A robot vehicle's suspension swings on a fixed cross-axle under its equipment box. Two of these pieces hold the axle to the box floor and stop it turning or sliding.

Take the axle's centre as datum. The axle is 12.66 mm in diameter, ground and hard. The flat underside of the 2 mm floor lies 18 mm above it. At each place the floor has 5.3 mm holes 14 mm before and behind the axle, and a 4.5 mm hole straight above it; all are reached from inside the box. Your piece is centred on these holes, and a 25.4 mm shaft collar sits against its outboard face, 10 mm from their line.

When one side of the vehicle drops off a kerb, one piece may be pushed up with 2,600 N while the other is pulled down with 1,600 N. Conditions are dry and dusty. 200 a year.

The pull of 1,600 N is modest, so a plain block of 6061-T6 will do. At 200 a year I mill it: the whole outline and the bore come from one side, which keeps the bore parallel to the foot, and the threads follow from above.

The bore is 12.7 mm, which lets the axle slide in with 0.04 mm of play. An M4 set screw through the floor's middle hole then locks it. A round of 20 mm leaves 3.65 mm of wall under the axle. Over the 20 mm length, two such walls carry 1,600 / 146 = 11 MPa.

The foot is 39 mm wide to take both M5 screws, and 6.5 mm thick. An M5 × 8 screw through the 2 mm floor therefore gets 6 mm of thread and doesn't come out below. Radii of 3.5 mm join foot and body. The length of 20 mm puts the outboard face at the collar.

The model, in FreeCAD:

```python
"""Axle block."""

import FreeCAD as App
import Part
from FreeCAD import Vector
import math

BREAK = 0.4  # chamfer at both ends of the bore
AXLE_NOMINAL = 12.7
BLOCK_L = 20
BLOCK_W = 20
BLOCK_FOOT = 39
BLOCK_FOOT_T = 6.5
BLOCK_R = 3.5
BLOCK_PITCH = 28
BOX_Z = 18
SIDES = (-1, 1)  # behind, before the axle


def block_outline(corner=BLOCK_R):
    r = BLOCK_W / 2
    foot = BLOCK_FOOT / 2
    foot_z = BOX_Z - BLOCK_FOOT_T
    mid = corner * (1 - math.sqrt(0.5))

    def point(x, z):
        return Vector(x, -BLOCK_L / 2, z)

    edges = [
        Part.Arc(point(-r, 0), point(0, -r), point(r, 0)),
        Part.LineSegment(point(r, 0), point(r, foot_z - corner)),
        Part.Arc(point(r, foot_z - corner), point(r + mid, foot_z - mid), point(r + corner, foot_z)),
        Part.LineSegment(point(r + corner, foot_z), point(foot, foot_z)),
        Part.LineSegment(point(foot, foot_z), point(foot, BOX_Z)),
        Part.LineSegment(point(foot, BOX_Z), point(-foot, BOX_Z)),
        Part.LineSegment(point(-foot, BOX_Z), point(-foot, foot_z)),
        Part.LineSegment(point(-foot, foot_z), point(-r - corner, foot_z)),
        Part.Arc(point(-r - corner, foot_z), point(-r - mid, foot_z - mid), point(-r, foot_z - corner)),
        Part.LineSegment(point(-r, foot_z - corner), point(-r, 0)),
    ]
    return Part.Face(Part.Wire([e.toShape() for e in edges]))


outline = block_outline()
block = outline.extrude(Vector(0, BLOCK_L, 0))
block = block.cut(Part.makeCylinder(AXLE_NOMINAL / 2, BLOCK_L, Vector(0, -BLOCK_L / 2, 0), Vector(0, 1, 0)))
bore_edges = [
    e for e in block.Edges
    if isinstance(e.Curve, Part.Circle) and abs(2 * e.Curve.Radius - AXLE_NOMINAL) < 0.01
]
block = block.makeChamfer(BREAK, bore_edges)
for s in SIDES:
    block = block.cut(Part.makeCylinder(2.5, BOX_Z, Vector(s * BLOCK_PITCH / 2, 0, 0)))  # M5, for the box
block = block.cut(Part.makeCylinder(2, BOX_Z))  # M4 set screw

result = block
Part.show(result)
```
